A vehicle's drive wheel hangs on a swinging arm of 7.94 mm mild-steel plate. This part gives the arm its bearing housing.

Datum is the middle of the fork that holds the pivot, along the pivot axis. The fork's inner faces are at ±47.3 mm and its floor is 24.3 mm below the axis. The arm's wheel-side face is at +29 mm, with a 28 mm hole on the axis.

Two flanged bronze bushes go in, one from each end: 20 mm outside, 15 long, flange 26 x 2. About 0.6 mm of end play is wanted in the fork.

Each bush sees up to 0.9 kN across the axis, in opposite directions, while the arm rocks 3.4° each way. The bushes must line up once everything is joined. 120 a year.

Two flanges of 2 mm and 0.6 mm of play leave 90 mm for the housing. Using all of it puts the bushes as far apart as the fork allows, which keeps their loads down.

I turn it from S235 bar, because it is welded to the arm and this steel needs no preheating. The body is 27.96 mm and slides into the arm's 28 mm hole. A collar of 34 x 16 mm stops on the wheel-side face, so the depth is set without measuring and the weld has an edge to run round.

The longer end carries 0.9 kN at 59 mm from the plate. On a section of 28 outside and 20 inside, about 1580 mm³, that is 33 MPa.

Welding pulls the bore out of true, so I turn it to 19.7 mm first and ream it to 20 mm afterwards, right through, and both bushes share one line. The model shows the bore as reamed. Chamfers of 0.5 mm lead them in.

The model, in CadQuery:

```python
"""Pivot boss. Its collar stops on the swing arm's wheel-side face, at z = 0, which is +29 from the fork's middle; Z points away from the wheel."""

import cadquery as cq

FIT = 0.04
LEAD_IN = 0.5
BOSS_D = 28
BOSS_L = 90
BOSS_COLLAR_D = 34
BOSS_COLLAR_L = 16
BUSH_D = 20


d, end = BOSS_D - FIT, BOSS_L - BOSS_COLLAR_L
collar = cq.Workplane("XY").circle(BOSS_COLLAR_D / 2).extrude(-BOSS_COLLAR_L)

result = (
    cq.Workplane("XY")
    .circle(d / 2)
    .extrude(end)
    .union(collar)
    .faces(">Z")
    .workplane()
    .hole(BUSH_D)
    .faces("<Z or >Z")
    .edges()
    .chamfer(LEAD_IN)
)
```
